One of two thrusters pushes a survey boat from its starboard side. Its propeller must be right-handed.

Distances are aft from the hub's front face.
- Shaft: 10 mm, with a cross pin 4 mm in diameter and 24 mm long at 3.5 mm. The pin slides freely in the shaft and must be kept in.
- A washer and an M8 lock nut close against the hub at 30 mm.
- Ahead: the motor pod's tail, 36 mm in diameter, 2 mm away.
- Around: a duct of 124 mm bore.
- Drive: 1.9 N m continuous at 4,000 rpm, 3.8 N m peak, both directions.
- Thrust: 200 N at rest; boat speed up to 6 knots.
- Changed on the quay with one spanner. Salt water, occasional grit.
- 30 a year.

Twisted blades at 30 a year do not repay a mould, so the propeller is printed in nylon powder, which also forms the pin's slot.

Three blades reach 120 mm, leaving 2 mm to the duct; their tips are cut square to follow it. Pitch is 85 mm. At 4,000 rpm that advances 5.7 m/s against the boat's 3.1, and is estimated to load the motor to its 1.9 N m, which a water test must confirm. Blades thin from about 6.5 mm at the hub to about 2 mm at the tip.

The hub starts at 36 mm, flush with the pod's tail, and tapers to 22. A slot in its front face drops over the pin, and its closed ends keep the pin in. At 3.8 N m each side carries about 224 N on 7 x 4 mm: 8 MPa, modest for PA12. The slot's bottom also passes forward thrust to the pin.

CAD program (FreeCAD, mm):

```python
"""Starboard propeller."""

import math
import FreeCAD as App
import Part
from FreeCAD import Vector

SIDES = (1, -1)  # signs for the two faces and the two edges of a blade's section
SHAFT_D = 10
PROP_D, PROP_PITCH, HUB_AT, HUB_L, PIN_AT, PIN_D, PIN_L = 120, 85, 120, 30, 123.5, 4, 24
Z_AXIS = Vector(0, 0, 1)


def turned(profile):
    """The half section of a round piece, from (diameter, z) pairs, ready to revolve about z."""
    points = [Vector(d / 2, 0, z) for d, z in profile]
    return Part.Face(Part.makePolygon(points + points[:1]))


def arc(place, *points):
    """An arc through three (x, y) points of a placed plane."""
    return Part.Arc(*[place.multVec(Vector(x, y, 0)) for x, y in points]).toShape()


TAIL_D = 36
hand = 1

sections = [(12, 26, 7), (28, 28, 5.2), (45, 26, 3.2), (62, 20, 1.8)]  # radius, chord, thickness
edge = 0.5  # radius of leading and trailing edge
upright = App.Rotation(Vector(1, 1, 1), 120)  # x along y, normal along x
wires = []
for radius, chord, thick in sections:
    angle = hand * math.degrees(math.atan(PROP_PITCH / (2 * math.pi * radius)))
    place = App.Placement(Vector(radius, 0, HUB_L / 2), App.Rotation(Vector(1, 0, 0), angle) * upright)
    arcs = []
    for side in SIDES:
        arcs.append(arc(place, (-chord / 2, side * edge), (0, side * thick / 2), (chord / 2, side * edge)))
        arcs.append(arc(place, (side * chord / 2, edge), (side * (chord / 2 + 0.9 * edge), 0), (side * chord / 2, -edge)))
    wires.append(Part.Wire(arcs))
blade = Part.makeLoft(wires, True, False, False, 8)
# the cylinder's seam is turned away from the blade's tip
tip = Part.makeCylinder(PROP_D / 2, 4 * HUB_L, Vector(0, 0, -2 * HUB_L)).rotated(Vector(), Z_AXIS, 180)
blade = blade.common(tip)

hub = turned([(0, 0), (TAIL_D, 0), (32, 20), (22, HUB_L), (0, HUB_L)]).revolve(Vector(), Z_AXIS, 360)
propeller = hub.fuse([blade.rotated(Vector(), Z_AXIS, i * 120) for i in range(3)])
propeller = propeller.cut(Part.makeCylinder(SHAFT_D / 2 + 0.15, HUB_L + 2, Vector(0, 0, -1)))

# slot for the drive pin
x = -(PIN_L / 2 + 1)
r = (PIN_D + 0.4) / 2
h = PIN_AT - HUB_AT - 0.2
slot = Part.Wire([
    Part.LineSegment(Vector(x, r, -h), Vector(x, r, h)).toShape(),
    Part.Arc(Vector(x, r, h), Vector(x, 0, h + r), Vector(x, -r, h)).toShape(),
    Part.LineSegment(Vector(x, -r, h), Vector(x, -r, -h)).toShape(),
    Part.Arc(Vector(x, -r, -h), Vector(x, 0, -h - r), Vector(x, r, -h)).toShape(),
])
propeller = propeller.cut(Part.Face(slot).extrude(Vector(-2 * x, 0, 0)))

result = propeller
Part.show(result)
```
